Needed: 1,000 a year of the rear body of a washed-down servo motor, which holds the rear bearing and encloses the position sensor. Measure rearward from its joint with the stator housing, angles anticlockwise from the right-hand horizontal, seen from the rear. That housing has a 77 H7 seat, 6 mm deep, a 3 mm pin standing out 4 mm on an 85 mm circle at 211.5°, and four M4 threads on 85 mm at 58.5°. A 32 x 10 bearing floats from −4.5 to 5.5 mm under 128 N sideways and 90 N forward. A 52 mm cap seats at 10.5 mm with three M3 screws on 44 mm, and its 32 mm spigot reaches 2.9 mm into the housing bore behind the bearing. The shaft ends at 41.5 mm. In front, a guard needs three M3 threads on 54 mm and an earth terminal one M4. Signal leads cross the bearing wall. On top, at 33 mm, a 34 mm square connector pad needs a 21 mm opening and M2.5 threads on a 23 mm square. A flat cover closes the rear. Stay within 89 mm square, and leave the corners open for the motor's four mounting bolts, on 100 mm at 45°, and their key.

One constant outline with round insides suits a thick-walled 6061 extrusion, turned from both ends and drilled.

I make it 83 mm square with relieved corners, and 56 mm long, so the connector pad ends 6 mm short of the cover joint. The bearing wall is 16 mm thick and runs forward into the spigot. A groove in its 32 mm bore takes an O-ring that stops the floating ring from creeping. Behind the wall a 64 mm cavity clears the cap and gives the leads room.

The M4 screws sit in counterbores 25 mm deep, so 40 mm screws reach 9 mm into the next housing. The cover hides their heads. Its own M3 threads are blind and lie outside a face groove for a 68 mm O-ring. The cap's M3 threads are tapped from the front through a relief, leaving 8 mm of thread at the rear. A 4.5 mm hole passes the sleeved signal leads.

CAD program (build123d, mm):

```python
"""Rear housing.

The piece has z = 0 at its joint with the stator housing, z toward the rear and y up.
SEAM, REAR_BEARING_AT, WALL_AT, WALL_END and FEEDBACK_AT count from the motor's mounting face, 149.5 ahead of that joint.
"""

import math
from build123d import *

PITCH = {2.5: 0.45, 3: 0.5, 4: 0.7, 5: 0.8, 8: 1.25}
TAP_DRILL = {2.5: 2.05, 3: 2.5, 4: 3.3, 5: 4.2}
CLEARANCE = {2.5: 2.9, 3: 3.4, 4: 4.5, 5: 5.5}
RUN_OUT = 4
LEAD_IN = 0.5
EDGE_BREAK = 0.3
FLANGE_T = 11.5
BODY_W, FLAT_W, RELIEF_R, BODY_EDGE_R = 83, 54.4, 8, 0.8
GROOVE_OFFSETS, GROOVE_R = (15.2, 20.3), 0.5
HOUSING_L, REAR_L = 138, 56
SEAM = FLANGE_T + HOUSING_L
SPIGOT_SEAT_D = 77
SPIGOT_L = 5.5
SPIGOT_PLAY = 0.05
SPIGOT_D = SPIGOT_SEAT_D - SPIGOT_PLAY
CORD, RING_GROOVE_DEPTH, RING_GROOVE_W, RING_GROOVE_AT = 1.5, 1.15, 2, 1.7
RING_GROOVE_D = SPIGOT_SEAT_D - 2 * RING_GROOVE_DEPTH
COVER_RING_BORE = 68
FACE_GROOVE_W = 2.2
LAND_CIRCLE, REAR_SCREW_ANGLE, LAND_ANGLE = 85, 58.5, 31.5  # the lands beside each corner relief
REAR_SCREW_GRIP = 31
REAR_CBORE_D = 7.5
PIN_HOLE = 3.2
PIN_HOLE_DEPTH = 5
COVER_THREAD_DEPTH = 8
REAR_BEARING = REAR_BORE, REAR_OD, REAR_W, REAR_LAND, REAR_BALL = 12, 32, 10, 18.4, 6  # 6201
CREEP_GROOVE_D = 34.5  # an O-ring keeps the floating ring from turning in its seat
REAR_BEARING_AT = 145
REAR_BEARING_MIDDLE = REAR_BEARING_AT + REAR_W / 2
WALL_END, CAVITY_D = 160, 64
WALL_AT = SEAM - SPIGOT_L
WIRE_HOLE_D, WIRE_HOLE_R, WIRE_HOLE_ANGLE = 4.5, 28.8, 150
GUARD_SCREW_CIRCLE = 54
GUARD_ANGLE = 60
GUARD_THREAD_DEPTH = 10
EARTH_R = 29
EARTH_THREAD_DEPTH = 8.5
CAP_SCREW_CIRCLE = 44
CAP_SCREW_ANGLE = 30
WALL_THREAD_L = 8
FEEDBACK_AT = 182.5
LEAD_OPENING = 21
SOCKET_SCREW_PITCH = 23
FEEDBACK_THREAD_DEPTH = 7


def polar(radius, angle):
    return radius * math.cos(math.radians(angle)), radius * math.sin(math.radians(angle))


def circle_of(diameter, count, first):
    return [polar(diameter / 2, first + k * 360 / count) for k in range(count)]


REAR_SCREWS = circle_of(LAND_CIRCLE, 4, REAR_SCREW_ANGLE)
COVER_SCREWS = circle_of(LAND_CIRCLE, 4, LAND_ANGLE)
CAP_SCREWS = circle_of(CAP_SCREW_CIRCLE, 3, CAP_SCREW_ANGLE)
GUARD_SCREWS = circle_of(GUARD_SCREW_CIRCLE, 3, GUARD_ANGLE)
FRONT_PIN, REAR_PIN = circle_of(LAND_CIRCLE, 2, LAND_ANGLE)
WIRE_HOLE = polar(WIRE_HOLE_R, WIRE_HOLE_ANGLE)
SOCKET_SCREWS = circle_of(SOCKET_SCREW_PITCH * math.sqrt(2), 4, 45)


def ring_edges(part, diameter, z):
    """The circular edges of that diameter about the piece's axis, at that height."""
    return part.edges().filter_by(GeomType.CIRCLE).filter_by(lambda e: abs(2 * e.radius - diameter) < 1e-4 and (e.arc_center - Vector(0, 0, z)).length < 1e-4)


def steps_profile(steps):
    """Half section of a turned piece, from its (diameter, from, to) steps."""
    with BuildSketch(Plane.XZ) as profile:
        for diameter, start, end in steps:
            with Locations((0, start)):
                Rectangle(diameter / 2, end - start, align=Align.MIN)
    return profile.sketch


def ring_profile(inner, outer, start, end):
    """Half section of a ring, or of a groove."""
    with BuildSketch(Plane.XZ) as profile:
        with Locations((inner / 2, start)):
            Rectangle((outer - inner) / 2, end - start, align=Align.MIN)
    return profile.sketch


def face_groove(bore, face):
    """Half section of the groove for an O-ring in a face that looks along +z."""
    return ring_profile(bore + CORD - FACE_GROOVE_W, bore + CORD + FACE_GROOVE_W, face - RING_GROOVE_DEPTH, face)


def tapped_holes(thread, depth, run_out=RUN_OUT):
    """Blind tapped holes at the current locations."""
    Hole(thread / 2, depth)
    Hole(TAP_DRILL[thread] / 2, depth + run_out * PITCH[thread])


def body_section(grooved=False):
    """The square section, its corners relieved for the mounting bolts and their key."""
    with BuildSketch() as section:
        Rectangle(BODY_W, BODY_W)
        with GridLocations(FLAT_W + BODY_W, FLAT_W + BODY_W, 2, 2):
            RectangleRounded(BODY_W, BODY_W, RELIEF_R, mode=Mode.SUBTRACT)
        fillet(section.vertices().filter_by(lambda v: max(abs(v.X), abs(v.Y)) > BODY_W / 2 - 0.01), BODY_EDGE_R)
        if grooved:
            with PolarLocations(BODY_W / 2, 4):
                with Locations(*[(0, side * offset) for offset in GROOVE_OFFSETS for side in (-1, 1)]):
                    Circle(GROOVE_R, mode=Mode.SUBTRACT)
    return section.sketch


def top_face(z):
    """The top of a housing, at z along it."""
    return Plane((0, BODY_W / 2, z), x_dir=(1, 0, 0), z_dir=(0, 1, 0))


def front_face(z):
    """A face that looks forward; its x and y are the piece's y and x."""
    return Plane((0, 0, z), x_dir=(0, 1, 0), z_dir=(0, 0, -1))


def on_front(z, spots):
    return [front_face(z) * Pos(y, x) for x, y in spots]


wall_end, creep_groove = WALL_END - SEAM, REAR_BEARING_MIDDLE - SEAM - RING_GROOVE_W / 2
with BuildPart() as housing:
    extrude(body_section(), REAR_L)
    revolve(steps_profile([(SPIGOT_D, -SPIGOT_L, 0)]), Axis.Z)
    revolve(ring_profile(RING_GROOVE_D, SPIGOT_SEAT_D, -RING_GROOVE_AT - RING_GROOVE_W, -RING_GROOVE_AT), Axis.Z, mode=Mode.SUBTRACT)
    revolve(steps_profile([(REAR_OD, -SPIGOT_L, wall_end), (CAVITY_D, wall_end, REAR_L)]), Axis.Z, mode=Mode.SUBTRACT)
    chamfer(ring_edges(housing, SPIGOT_D, -SPIGOT_L) + ring_edges(housing, REAR_OD, -SPIGOT_L), LEAD_IN)
    chamfer(ring_edges(housing, CAVITY_D, REAR_L) + ring_edges(housing, REAR_OD, wall_end), EDGE_BREAK)
    revolve(steps_profile([(CREEP_GROOVE_D, creep_groove, creep_groove + RING_GROOVE_W)]), Axis.Z, mode=Mode.SUBTRACT)
    revolve(face_groove(COVER_RING_BORE, REAR_L), Axis.Z, mode=Mode.SUBTRACT)
    with Locations(Plane.XY.offset(REAR_L)):
        with Locations(*REAR_SCREWS):
            CounterBoreHole(CLEARANCE[4] / 2, REAR_CBORE_D / 2, REAR_L - REAR_SCREW_GRIP)
        with Locations(*COVER_SCREWS):
            tapped_holes(3, COVER_THREAD_DEPTH)
    with Locations(*on_front(0, [REAR_PIN])):
        Hole(PIN_HOLE / 2, PIN_HOLE_DEPTH)
    with Locations(*on_front(-SPIGOT_L, CAP_SCREWS)):  # M3, tapped from the front through a relief
        CounterBoreHole(3 / 2, CLEARANCE[3] / 2, WALL_END - WALL_AT - WALL_THREAD_L)
    with Locations(*on_front(-SPIGOT_L, [WIRE_HOLE])):
        Hole(WIRE_HOLE_D / 2)
    with Locations(*on_front(-SPIGOT_L, [(EARTH_R, 0)])):
        tapped_holes(4, EARTH_THREAD_DEPTH)
    with Locations(*on_front(-SPIGOT_L, GUARD_SCREWS)):
        tapped_holes(3, GUARD_THREAD_DEPTH)
    with Locations(top_face(FEEDBACK_AT - SEAM)):
        Hole(LEAD_OPENING / 2, BODY_W / 4)
        with Locations(*SOCKET_SCREWS):
            tapped_holes(2.5, FEEDBACK_THREAD_DEPTH)

result = housing.part
```
